- End stop for an electric cylinder, one at each end of its stroke; the same piece should serve both.
- It must stop about 0.6 J of moving parts while the motor still pushes with 1,070 N. Metal meets after 4 mm, and the screw's bearings shouldn't see more than 3 kN.
- Length available at each end: 10 mm.
- Lower end: a 23 mm nut passes through the middle, inside a 31 mm tube.
- Upper end: a 24.92 mm rod passes through, inside a tube opened to 32.4 mm.
- A flat aluminium ring, 30 mm outside, strikes it. Behind it is a flat metal face that reaches at least from 25.6 to 30 mm.
- It hits rarely, but has to work after years of standing in grease.
- 360 a year.

First the stiffness. At 1 kN/mm the energy balance 0.6 + 1,070x = ½ × 10⁶x² gives 2.6 mm of travel and 2.6 kN, inside both limits. Much softer and metal meets; much stiffer and the bearings suffer.

A plain ring of TPU at 95 Shore A, with a modulus near 50 MPa, gets there at 30 outside, 25.4 inside and 10 long: 200 mm² × 50 / 10 = 1,000 N/mm. The modulus is an estimate, so the stiffness needs a test.

The material keeps its volume when squeezed. At 2.6 mm the ring needs 200 / 0.74 = 270 mm² of section. There are 339 mm² round the nut and 337 round the rod, so it never locks solid. The bore clears the rod by 0.24 mm all round and suits both ends.

It's turned from extruded tube, since 360 a year don't justify a mould. Flat ends without chamfers leave the most area for bonding.

The part in OpenSCAD (millimetres):

```openscad
// Buffer.

$fn = 96;

BUFFER_D = 30;
BUFFER_BORE = 25.4;
BUFFER_T = 10;

eps = 0.01;

difference() {
    cylinder(d = BUFFER_D, h = BUFFER_T);
    translate([0, 0, -eps])
        cylinder(d = BUFFER_BORE, h = BUFFER_T + 2 * eps);
}
```
